The bearings of a drive screw are held on its journal by a nut. Lengths are from the outer face of the last bearing, pointing away from it.

- Journal: thread M8 × 1 from 1.2 to 14.7 mm; beyond it the shaft is 6 mm.
- The nut presses only on the bearing's inner ring, 8 mm bore and 11.9 mm outside.
- A fixed ring with a 12.5 mm bore surrounds the journal up to 8.8 mm, and the cap's rim ends at 9.0.
- From there the free space is 28 mm across, up to a coupling at 15 mm.
- Thrust is 250 N both ways, with constant reversals at up to 3,000 rpm; the nut must not work loose.
- It must run true enough not to tilt the bearing, and come off again without harm to the thread.
- Quantity: 1,500 a year.

The nut has to reach through a 12.5 mm ring and still offer a grip for a spanner. So it has a slim nose, 11.8 mm across and 9.3 long, and a 16 mm hexagon behind it. The nose leaves 0.35 mm to the ring all round and stays within the inner ring's 11.9. The hexagon clears the cap's rim by 0.3 mm and ends at 14.7, short of the coupling.

It is turned from hexagon bar in free-cutting steel, so the flats need no milling. The nose is faced in the same chucking in which the M8 × 1 thread is tapped, which makes the pressing face square to the thread.

A radial M3 hole through one flat takes a set screw with a brass tip. This locks the nut against reversals without marking the journal's thread. The part is blackened.

The part in build123d (millimetres):

```python
"""Lock nut. The nose, at z = 0, bears on the inner ring."""

import math
from build123d import *

FIXED_BORE = 8
LOCK_AF, LOCK_HEX_L, LOCK_NOSE_D, LOCK_NOSE_L = 16, 5.4, 11.8, 9.3
LOCK_CHAMFER_SLOPE = math.tan(math.radians(30))


def revolved(*points):
    """A solid about z from its half section (radius, z)."""
    with BuildPart() as solid:
        with BuildSketch(Plane.XZ):
            Polygon(*points, align=None)
        revolve(axis=Axis.Z)
    return solid.part


length, corner = LOCK_NOSE_L + LOCK_HEX_L, LOCK_AF / 2 + 2
with BuildPart() as nut:
    with BuildSketch():
        RegularPolygon(LOCK_AF / 2, 6, major_radius=False)
    extrude(amount=length)
    add(revolved((FIXED_BORE / 2, 0), (LOCK_NOSE_D / 2 - 0.3, 0), (LOCK_NOSE_D / 2, 0.3), (LOCK_NOSE_D / 2, LOCK_NOSE_L), (corner, LOCK_NOSE_L),
                 (corner, length - 2.2 * LOCK_CHAMFER_SLOPE), (LOCK_AF / 2 - 0.2, length), (FIXED_BORE / 2, length)), mode=Mode.INTERSECT)
    with Locations(Plane((0, LOCK_AF / 2, length - LOCK_HEX_L / 2), z_dir=(0, 1, 0))):
        Hole(3 / 2, LOCK_AF / 2)

result = nut.part
```
